The left side arm of rimless eyeglasses, from its hinge to behind the ear. Datum: the hinge axis at mid-height, 66 mm from the middle of the face.

- Its front end houses a spring unit along a line that runs back 9 degrees outboard: a 2.65 mm plug, then a 2.55 mm spring, ending 13.8 mm behind the axis. A 4 x 4 mm plate lies on the front face, 2.3 mm behind the axis.
- One vertical 1.2 x 4 mm pin (ISO 2338 m6), 3.7 mm behind the axis, holds the unit and must not come out.
- A soft, replaceable sleeve covers it from about 75 to 131 mm back, and must not slide along.
- At the ear, 93 mm back, the sleeve rests about 66 mm from the middle of the face.
- Folded, the rear end passes under the other hinge, which reaches 2 mm below the datum. Length: 150 mm at most.
- Load: 1.2 N sideways at the rear end. An optician bends the ear part cold to a 20 mm radius.
- Sweat; black; 30,000 a year.

Cold bending and sweat both point to titanium grade 2. The ear stem is 2.0 mm across, so a 20 mm radius stretches it by 5 %, where the metal allows about 20 %. At the arm's slimmest, 63 mm back, 1.2 N gives 89 / 0.785 = 113 MPa, well below yield.

The arm is die forged from swaged wire, in one piece with its spring case. Sections stay at 2 mm or more until the last taper of the tip, change gently, and have crowned sides for draft. The case is about 4 mm wide, with a 2.7 mm bore 12 mm deep, which leaves walls of about 0.6 mm. The pin's hole is reamed to 1.18 mm, a press fit on the 1.2 mm pin.

Behind the case a flat blade runs into a slim shaft. A shoulder of 2.6 x 3.0 mm and a tip of 2.8 x 3.0 mm trap the sleeve between them. The arm curves inboard toward the ear and drops 4.8 mm to its tip, 137 mm back, so it passes below the other hinge when folded.

The model, in CadQuery:

```python
"""Left temple."""

import cadquery as cq
from math import cos, dist, pi, radians, sin, tan

SPLAY = 9
HINGE_W = 4
HINGE_H = 4
PLATE_T = 0.3
FACE = -HINGE_W / 2
CASE_FACE = FACE - PLATE_T
CASE_D, CASE_L, CASE_POINT = 2.7, 12, 140  # drilled bore
PIN_X = CASE_FACE - 1.4
PIN_SEAT_D = 1.18  # reamed H7 in the case, for a press fit on the ISO 2338 m6 pin
WEB = 2
CASE_ROW = (CASE_FACE * cos(radians(SPLAY)), -CASE_FACE * sin(radians(SPLAY)), 0, -SPLAY, HINGE_W, HINGE_H, 5)
SHAFT_ROWS = [  # about the pivot: spring case, keeled blade, flat wing, shaft and shoulder
    CASE_ROW, (-13, 2.05, 0, -9, 4, 4.5, 4.5), (-14.5, 2.3, -0.1, -9, 3.9, 4.7, 4), (-16.5, 3.15, -0.3, -8, 2.5, 5.2, 3),
    (-19, 3.6, -0.45, -7, WEB, 5.6, 2.6), (-23, 3.95, -0.5, -5, WEB, 5.8, 2.6), (-26, 4.15, -0.1, -5, WEB, 5.1, 2.4),
    (-30, 4.4, 0.45, -5, WEB, 4.1, 2.4), (-34, 4.85, 0.75, -5, 2.8, 3, 2.6), (-38.5, 5.3, 1, -5, 3.7, 2.1, 2.4),
    (-43, 5.85, 1.15, -3, 3, WEB, 2.4), (-49, 6, 1.2, 0, 2.6, WEB, 2.4), (-56, 5.8, 1.15, 2, 2.2, WEB, 2.4),
    (-63, 5.4, 1.1, 4, WEB, WEB, 2.2), (-68, 4.9, 0.9, 6, WEB, WEB, 2.2), (-72, 4.45, 0.7, 6, 2.2, 2.4, 2.6),
    (-74.5, 4.2, 0.6, 6, 2.6, 3, 2.6)]
SOCK_ROWS = [
    (*SHAFT_ROWS[-1][:4], 3.2, 3.5, 2.3), (-88, 2.6, -0.2, 8, 3.3, 3.7, 2.3), (-103, -0.2, -1.2, 12, 3.3, 3.9, 2.3),
    (-118, -3.9, -2.6, 16, 3.3, 3.8, 2.3), (-131.5, -8.3, -4.3, 20, 3.3, 3.5, 2.3)]
TIP_ROWS = [
    (*SOCK_ROWS[-1][:4], 2.8, 3, 2.4), (-134, -8.9, -4.6, 8, 2.7, 2.9, 2.6), (-136.2, -8.9, -4.8, 0, 2.1, 2.1, 2.4),
    (-137.2, -8.8, -4.8, 0, 0.9, 0.9, 2)]
STEM_ROWS = [(*row[:4], WEB, WEB, 2.2) for row in SOCK_ROWS]  # ear stem, which an optician bends to fit


def even(rows, count):
    """Rows at even steps, on curves that pass through the given ones and never overshoot them."""
    pairs = list(zip(rows, rows[1:]))
    steps = [dist((*a[:3], a[4] / 2, a[5] / 2), (*b[:3], b[4] / 2, b[5] / 2)) for a, b in pairs]
    rates = [[(v - u) / h for u, v in zip(a, b)] for (a, b), h in zip(pairs, steps)]
    slopes = [rates[0], *([2 * p * q / (p + q) if p * q > 0 else 0 for p, q in zip(a, b)] for a, b in zip(rates, rates[1:])), rates[-1]]
    for i in range(count + 1):
        s, k = i * sum(steps) / count, 0
        while k < len(steps) - 1 and s > steps[k]:
            s, k = s - steps[k], k + 1
        t, h = s / steps[k], steps[k]
        yield [a + (b - a) * t * t * (3 - 2 * t) + h * t * (1 - t) * (p * (1 - t) - q * t)
               for a, b, p, q in zip(rows[k], rows[k + 1], slopes[k], slopes[k + 1])]


def bar(rows, count=40):
    """A smooth bar through rows. Its crowned sides give draft above and below the widest line."""
    rays = [(sin(k * pi / 12), cos(k * pi / 12)) for k in range(24)]
    sections = []
    for x, y, z, heading, width, height, full in even(rows, count):
        c, s = cos(radians(heading)), sin(radians(heading))
        reach = [(abs(u) ** full + abs(v) ** full) ** (-1 / full) / 2 for u, v in rays]
        points = [(u * r * width, v * r * height) for (u, v), r in zip(rays, reach)]
        plane = cq.Plane(origin=(x, y, z), xDir=(-s, c, 0), normal=(c, s, 0))
        sections.append(
            cq.Workplane(plane).spline(points, periodic=True, parameters=list(range(25)), makeWire=True).val())
    return cq.Workplane(obj=cq.Solid.makeLoft(sections))


def temple_blank():
    return bar(SHAFT_ROWS, 64).union(bar(STEM_ROWS)).union(bar(TIP_ROWS))


def make_left_temple():
    case, bottom = cq.Workplane("XY").transformed(rotate=(0, 0, -SPLAY)), CASE_FACE - CASE_L
    bore = (
        case.polyline([(0, 0), (0, CASE_D / 2), (bottom, CASE_D / 2),
                       (bottom - CASE_D / 2 / tan(radians(CASE_POINT / 2)), 0)])
        .close()
        .revolve(360, (0, 0, 0), (1, 0, 0))
    )
    pin_seat = case.moveTo(PIN_X, 0).circle(PIN_SEAT_D / 2).extrude(HINGE_H, both=True)
    return temple_blank().cut(bore).cut(pin_seat)


result = make_left_temple()
```
